Inside a laboratory titrator, no mains wire may touch anything else, even if it comes off its tag. Design the enclosure behind the rear panel; 2,000 a year.

Measure u to the right from the panel's middle (seen from behind), z up from the bench, and depth from the panel's inner face.
- Inlet: centre (-38, 50), cut-out 27.5 × 47.5, tabs to depth 30.5.
- Voltage selector: centre (-38, 93), cut-out 20 × 13, tags to depth 16.5.
- Panel holes of 3.4 at (-50.5, 80) and (-25.5, 80), for 2.9 × 9.5 tapping screws driven from outside. The panel is 1.5 thick.
- The transformer's 6 mm sleeve comes in along the depth at (-27, 50), and ends at depth 36.5.
- A 2 mm earth lead leaves toward +u at z 42, depth about 28.

All wires are connected before the enclosure is closed; the transformer's leads can be threaded through it first. Room: u -56 to -18.6, z 18 to 103.6, depth 41.5 at the transformer. Electrical safety follows IEC 61010-1.

The wires are connected before this part is closed, so it must be a box that slides over them and closes against the panel. Mains insulation calls for a flame-retardant plastic. I mould it in PBT-GF30 V0, with 1.5 mm walls and draft toward the panel.

It is 34 × 78.5 mm and 39.5 deep. That leaves 7.5 mm behind the inlet's tabs for the wires to bend, and 2 mm to the transformer.

The screws sit between inlet and selector. Each has a 9 mm boss at the foot of a channel that is open to the outside, so the 8 mm of screw never enters the mains room.

The sleeve passes a 6.6 mm hole in the back and ends 1.5 mm inside. Its leads are threaded through that hole before they are connected. The earth lead leaves through a 2.5 mm hole in the side, at z 42 and depth 28. It is drilled after moulding, which saves a slide in the mould.

A slot open at the rim would slide over an earth lead that is already connected. But it would stay open when the box is closed: 3 to 6.5 mm wide beside a 2 mm lead. A mains wire that comes off its tag could slip out there. The hole leaves only 0.5 mm beside the lead, too little for another wire. So the earth lead is threaded through before it is connected, like the transformer's, while one end has no terminal yet. It is left long enough for the box to stand back while the tags are wired, and the spare length is drawn out through the hole as the box closes.

The model, in FreeCAD:

```python
"""Mains guard. A box behind the rear panel round all mains terminals, from the panel's inner face. X is the brief's u, Y its z, and depth runs toward -Z."""

import math
import FreeCAD as App
import Part
from FreeCAD import Vector

DRAFT = 0.6  # degrees, on deep walls
ROOT_R = 0.7
GUARD_U, GUARD_Z, GUARD_DEEP, GUARD_WALL, GUARD_BOSS = (-55, -21), (24, 102.5), 39.5, 1.5, 9  # no mains wire may leave this box, even if it comes off its tag
GUARD_SCREWS, GUARD_ENTRY, GUARD_HOLE = [(-50.5, 80), (-25.5, 80)], (-27, 50), (42, 28, 2.5)  # the earth lead's hole: height, depth and diameter
SLEEVE_LEAD = (6, 5)
UP = Vector(0, 0, 1)


def tan(degrees):
    return math.tan(math.radians(degrees))


def rectangle(x0, x1, y0, y1, z, r):
    return Part.Wire([
        Part.makeLine(Vector(x0 + r, y0, z), Vector(x1 - r, y0, z)),
        Part.makeCircle(r, Vector(x1 - r, y0 + r, z), UP, 270, 360),
        Part.makeLine(Vector(x1, y0 + r, z), Vector(x1, y1 - r, z)),
        Part.makeCircle(r, Vector(x1 - r, y1 - r, z), UP, 0, 90),
        Part.makeLine(Vector(x1 - r, y1, z), Vector(x0 + r, y1, z)),
        Part.makeCircle(r, Vector(x0 + r, y1 - r, z), UP, 90, 180),
        Part.makeLine(Vector(x0, y1 - r, z), Vector(x0, y0 + r, z)),
        Part.makeCircle(r, Vector(x0 + r, y0 + r, z), UP, 180, 270),
    ])


def pegs(points, d, z0, z1, draft=DRAFT):
    """Round bosses or cored holes, d across at z0 and narrowing toward z1."""
    end = d - 2 * abs(z1 - z0) * tan(draft)
    return [Part.makeCone(d / 2, end / 2, abs(z1 - z0), Vector(x, y, z0), Vector(0, 0, z1 - z0)) for x, y in points]


def block(x0, x1, y0, y1, z0, z1, r, draft=DRAFT):
    """A rib, wall or pocket of that plan at z0, narrowing toward z1."""
    lean = abs(z1 - z0) * tan(draft)
    return Part.makeLoft([rectangle(x0, x1, y0, y1, z0, r), rectangle(x0 + lean, x1 - lean, y0 + lean, y1 - lean, z1, max(r - lean, 0.2))], True, True)


def inside_corners(body):
    """The edges along which two faces meet in a sharp hollow: round the floor, and up the side walls beside the screw channels."""
    edges = []
    for edge in body.Edges:
        c = edge.CenterOfMass
        on_floor = abs(c.z - (GUARD_WALL - GUARD_DEEP)) < 0.01
        at_wall = min(c.x - GUARD_U[0], GUARD_U[1] - c.x) < 2
        at_channel = abs(c.y - GUARD_SCREWS[0][1]) < 5
        if on_floor or (at_wall and at_channel and -GUARD_DEEP + 1 < c.z < -1):
            edges.append(edge)
    return edges


def earth_hole():
    """The earth lead leaves the mains guard here. Drilled after moulding, and too close for a second wire."""
    z, deep, d = GUARD_HOLE
    return Part.makeCylinder(d / 2, 4 * GUARD_WALL, Vector(GUARD_U[1] - 2 * GUARD_WALL, z, -deep), Vector(1, 0, 0))


(u0, u1), (z0, z1), wall = GUARD_U, GUARD_Z, GUARD_WALL
guard = block(u0, u1, z0, z1, 0, -GUARD_DEEP, r=3)
room = block(u0 + wall, u1 - wall, z0 + wall, z1 - wall, 0, wall - GUARD_DEEP, r=3 - wall)
for (u, z), way in zip(GUARD_SCREWS, (-1, 1)):  # the screws stay outside the room, in bosses at the foot of two channels
    room = room.cut(block(*sorted((u - way * 3.8, u + way * 10)), z - 3.8, z + 3.8, -GUARD_DEEP, 0, r=3.6))
guard = guard.cut(room)
guard = guard.makeFillet(ROOT_R, inside_corners(guard))

for (u, z), way in zip(GUARD_SCREWS, (-1, 1)):
    guard = guard.cut(block(*sorted((u - way * 2.3, u + way * 10)), z - 2.3, z + 2.3, -GUARD_DEEP, -GUARD_BOSS, r=2.2))
for hole in pegs(GUARD_SCREWS, 2.45, 0, -GUARD_BOSS):
    guard = guard.cut(hole)
for hole in pegs([GUARD_ENTRY], SLEEVE_LEAD[0] + 0.6, wall - GUARD_DEEP, -GUARD_DEEP, 1):
    guard = guard.cut(hole)
guard = guard.cut(earth_hole())

result = guard
Part.show(result)
```
